- This fitting closes the outlet end of an oil-metering barrel, joins a 4 mm branch tube and gives a rubber valve its outlet seat.
- Depths are from the barrel's end face.
- Barrel: smooth Ø11.8 to 2.2 deep, for a 9x1.5 O-ring, then M11x1 tapped to 9.5. The next barrel is 15 mm away. Tightened at 5 N m.
- Valve cup: its rim, Ø8.8 outside and Ø7.2 inside, lies at 9.85 and needs centring and backing. A slot 1.4 deep in the rim must stay open.
- Valve: Ø3 end face at 13.35, to be stopped after 0.8 mm of travel.
- Tube joint: M8x1 male nut with a 1.5 mm plain nose, its tip 7.1 into the port when finger-tight, then pulled up 1.25 mm with 4 N m. Ferrule 5 long, Ø6, with 30° cones and Ø4.5 tips.
- 30 bar of oil.
- 100,000 a year.

The valve's stop falls at 13.35 − 0.8 = 12.55 mm, so the seat is a raised Ø3.2 face there. Its 1 mm hole has a chamfered edge to spare the rubber. Behind it a Ø8.8 shoulder at 9.85 backs the cup, and a Ø7.1 pilot, 1 mm long, centres it without filling the slot.

Seat, pilot, thread and flange are turned from brass in one chucking, which keeps the valve's travel true. Hexagon and tube port follow.

The Ø9.4 neck under the flange squeezes the O-ring 20%. It is also the weakest section: tightening at 5 N m and the ferrule's thrust together give (2,270 + 2,500) / 30.9 mm² = 154 MPa, about half of yield.

The M8x1 port is tapped 8.85 deep, so the nut can be pulled up clear of the tap's incomplete turns. A 10 mm hexagon leaves 1 mm of wall round it, and the Ø14 flange clears its neighbour by 1 mm.

The model, in OpenSCAD:

```openscad
// Outlet adapter. Outlet port at one end, the valve's raised outlet seat at the other.

$fn = 96;
eps = 0.01;

THREAD_PITCH = 1;
TAP_LEAD = 2 * THREAD_PITCH;    // the tap's incomplete turns
PULL_UP = 1.25 * THREAD_PITCH;  // a tube nut's travel from finger-tight to swaged
THREAD_CHAMFER = 0.7;
EDGE = 0.2;
MOUTH_THREAD = 11;
BRIDGE_FROM = 19.5;
LEAD_IN = 30;  // half angle of the cone that the ferrule slides into
OUTLET_TUBE = 4;
OUTLET_THREAD = 8;
OUTLET_LENGTH = 14.5;
OUTLET_PROUD = 7.4;
TUBE_PLAY = 0.1;
TUBE_SOCKET = 3;
CONE_MOUTH = 1.5;  // the cone's mouth is this much over the tube
FERRULE_L = 5;
FERRULE_TIP = 0.25;
NUT_NOSE = 1.5;  // plain, so that it passes the port's incomplete turns
HEX_CHAMFER = 30;
FLANGE_D = 14;
FLATS = 10;
ADAPTER_FLANGE = 2.7;
ADAPTER_HEIGHT = 9.7;
ADAPTER_NECK = 9.4;
ADAPTER_RELIEF = 2.2;
ADAPTER_GRIP = 8;
// centres the cup on the outlet seat
PILOT_D = 7.1;
PILOT_L = 1;
PILOT_CHAMFER = 0.6;
SEAT_BASE_D = 4.4;
SEAT_D = 3.2;
SEAT_HOLE_D = 1;
SEAT_HOLE_L = 3;
THROAT_D = 3;
CUP_D = 8.8;
CUP_L = 9.5;
CUP_FLOOR = 1.8;
CUP_GAP = 0.15;  // between the cup's foot and the floor of its room, BRIDGE_FROM deep in the barrel, so that the adapter seats on its flange
VALVE_L = 4.2;
VALVE_TRAVEL = 0.8;
SLOPE = tan(LEAD_IN);
FERRULE_IN = (CONE_MOUTH / 2 - FERRULE_TIP) / SLOPE;
CUP_Y = BRIDGE_FROM - CUP_GAP;
ADAPTER_SHANK = CUP_Y - CUP_L;
SEAT_Y = CUP_Y - CUP_FLOOR - VALVE_L - VALVE_TRAVEL;

// Length of a lead-in cone between two diameters.
function lead(wide, narrow) = (wide - narrow) / 2 / SLOPE;

// How deep a tube nut's tip lies in its port.
NUT_GRIP = OUTLET_LENGTH - OUTLET_PROUD;

// How deep the tap goes in a port: its full thread lets the nut be pulled up.
PORT_TAPPED = NUT_GRIP - NUT_NOSE + PULL_UP + TAP_LEAD;

// Depth of a port's floor, where its cone begins.
PORT_FLOOR = NUT_GRIP + FERRULE_L - 2 * FERRULE_IN;

// The solid of an outline of [diameter, z], turned about z.
module turned(outline) {
    rotate_extrude()
        polygon([for (p = outline) [p[0] / 2, p[1]]]);
}

// A hexagon whose corners are chamfered at the top.
module hexagon(flats, bottom, top) {
    over = 1.2 * flats;
    face = flats - EDGE;
    drop = (over - face) / 2 * tan(HEX_CHAMFER);
    intersection() {
        translate([0, 0, bottom])
            cylinder(r = flats / 2 / cos(30), h = top - bottom, $fn = 6);
        turned([[0, bottom], [over, bottom], [over, top - drop], [face, top], [0, top]]);
    }
}

// The hollow of a port, down from z = 0: thread, cone for the ferrule, socket for the tube.
module tube_port() {
    core = OUTLET_THREAD - THREAD_PITCH;
    socket = OUTLET_TUBE + TUBE_PLAY;
    turned([
        [0, eps],
        [OUTLET_THREAD + 2 * EDGE, eps],
        [OUTLET_THREAD + 2 * EDGE, 0],
        [OUTLET_THREAD, -EDGE],
        [OUTLET_THREAD, -PORT_TAPPED],
        [core, -PORT_TAPPED],
        [core, -PORT_FLOOR],
        [OUTLET_TUBE + CONE_MOUTH, -PORT_FLOOR],
        [socket, -PORT_FLOOR - lead(CONE_MOUTH, TUBE_PLAY)],
        [socket, -PORT_FLOOR - TUBE_SOCKET],
        [0, -PORT_FLOOR - TUBE_SOCKET]
    ]);
}

// Outline of the flange and M11x1 thread; the flange bears at z = 0.
screw_in = [
    [0, ADAPTER_FLANGE],
    [FLANGE_D - 2 * EDGE, ADAPTER_FLANGE],
    [FLANGE_D, ADAPTER_FLANGE - EDGE],
    [FLANGE_D, 0],
    [ADAPTER_NECK, 0],
    [ADAPTER_NECK, -ADAPTER_RELIEF],
    [MOUTH_THREAD, -ADAPTER_RELIEF - (MOUTH_THREAD - ADAPTER_NECK) / 2],
    [MOUTH_THREAD, THREAD_CHAMFER - ADAPTER_GRIP],
    [MOUTH_THREAD - 2 * THREAD_CHAMFER, -ADAPTER_GRIP]
];

// Outline from the adapter's thread to its seat: shoulder and pilot for the cup, then the raised seat.
pilot = -ADAPTER_SHANK - PILOT_L;
adapter_nose = [
    [CUP_D, -ADAPTER_GRIP],
    [CUP_D, -ADAPTER_SHANK],
    [PILOT_D, -ADAPTER_SHANK],
    [PILOT_D, pilot + PILOT_CHAMFER],
    [PILOT_D - 2 * PILOT_CHAMFER, pilot],
    [SEAT_BASE_D, pilot],
    [SEAT_D, -SEAT_Y]
];

// The hole through the seat, up from z = 0, with its countersunk edge.
module seat_hole() {
    turned([
        [0, -eps],
        [SEAT_HOLE_D + 2 * EDGE + 2 * eps, -eps],
        [SEAT_HOLE_D, EDGE],
        [SEAT_HOLE_D, SEAT_HOLE_L + eps],
        [0, SEAT_HOLE_L + eps]
    ]);
}

module adapter() {
    difference() {
        union() {
            turned(concat(screw_in, adapter_nose, [[0, -SEAT_Y]]));
            hexagon(FLATS, ADAPTER_FLANGE - eps, ADAPTER_HEIGHT);
        }
        translate([0, 0, ADAPTER_HEIGHT])
            tube_port();
        translate([0, 0, SEAT_HOLE_L - SEAT_Y])
            cylinder(d = THROAT_D, h = ADAPTER_HEIGHT + SEAT_Y - SEAT_HOLE_L);
        translate([0, 0, -SEAT_Y])
            seat_hole();
    }
}

adapter();
```
